Passes the push of a hydraulic piston to a removable cross pin, which drives a sliding fork outside the cylinder. Distances are from the pin's axis; "behind" is toward the piston's oil side.

- Pin: 8 mm, pulled out by hand to change the fork.
- Piston: about 21 mm diameter, with an 8 mm through slot whose round end lies 15 mm behind.
- Cylinder: 29.9 mm outside, 8 mm slots on both sides, with flats 14 mm from its axis along them.
- Fork: 30 mm bore, sliding over the cylinder.
- A 3 mm pin through the piston, 9 mm behind and square to the cross pin, must hold this part when the fork is off.
- Load 21.5 kN, over 41 mm of travel; the return ends with this part on the slots' round ends.
- 2,000 a year.

Left alone, the 8 mm pin would span 4.5 mm between piston and fork on each side and bend. The key carries it further out: it is 28 mm long, flush with the cylinder's flats, so only 1 mm of the pin stands free before the fork's bore.

Its outline is the slot's own, 7.85 mm wide with a round back, so it can bear on the whole round end of the piston's slot and slides freely in the cylinder. The front is a cradle of 4 mm radius, cut off 2.5 mm behind the pin's axis. That leaves a seat 6.2 mm wide, at 21,500 / (6.2 x 28) = 124 MPa on average, and lets the pin slide out endways.

A 3.5 mm cross hole at mid-length, centred 8.75 mm behind the cross pin's axis, takes the retaining pin. A 3 mm hole in line with the piston's would hold the key's back 0.075 mm off the end of the piston's slot (15 - 14.925), and the retaining pin would take the push before the key seats. The wider hole has its added play toward the cradle: with the key seated on the piston, 0.425 mm is free there, and still 0.175 mm if the retaining pin, a spring pin, opens to 3.5 mm inside the key. So it only keeps the key in place. The hole's back stays 10.5 mm behind, as a 3 mm hole's would, so with the fork off the piston cannot slip back and close the cross pin's way. Endways the key can shift 0.25 mm; its corners, then 14.8 mm from the cylinder's axis, still clear the fork's bore at 15 mm.

The key is milled standing on end from 42CrMo4, so outline and cradle come from one set-up. It is then hardened to 48 HRC, as the load gathers toward its ends, and blackened.

CAD program (CadQuery, mm):

```python
"""Thrust key. About the axis of the pin that it cradles."""

import cadquery as cq

FIT = 0.05  # running clearance, off the shaft
INNER_PIN_AT = 78
KEY_L, KEY_LIP = 11, 2.5  # the thrust key backs the inner pin through the slots
KEY_PIN = (3, 20)
KEY_PIN_AT = INNER_PIN_AT - 9
KEY_HOLE = 3.5  # its play lies toward the cradle, so that the piston pushes the key and not the key pin
FLAT_HALF = 14
PIN_D = 8


def key_outline():
    half = (PIN_D - 3 * FIT) / 2
    return (
        cq.Workplane("XY")
        .moveTo(-KEY_LIP, -half)
        .lineTo(-KEY_L, -half)
        .threePointArc((-KEY_L - half, 0), (-KEY_L, half))
        .lineTo(-KEY_LIP, half)
        .close()
    )


pin = cq.Workplane("XY").circle(PIN_D / 2).extrude(2 * FLAT_HALF)
key_pin_hole = (
    cq.Workplane("XZ")
    .center(KEY_PIN_AT - INNER_PIN_AT + (KEY_HOLE - KEY_PIN[0]) / 2, FLAT_HALF)
    .circle(KEY_HOLE / 2)
    .extrude(PIN_D / 2, both=True)
)

result = key_outline().extrude(2 * FLAT_HALF).cut(pin).cut(key_pin_hole)
```
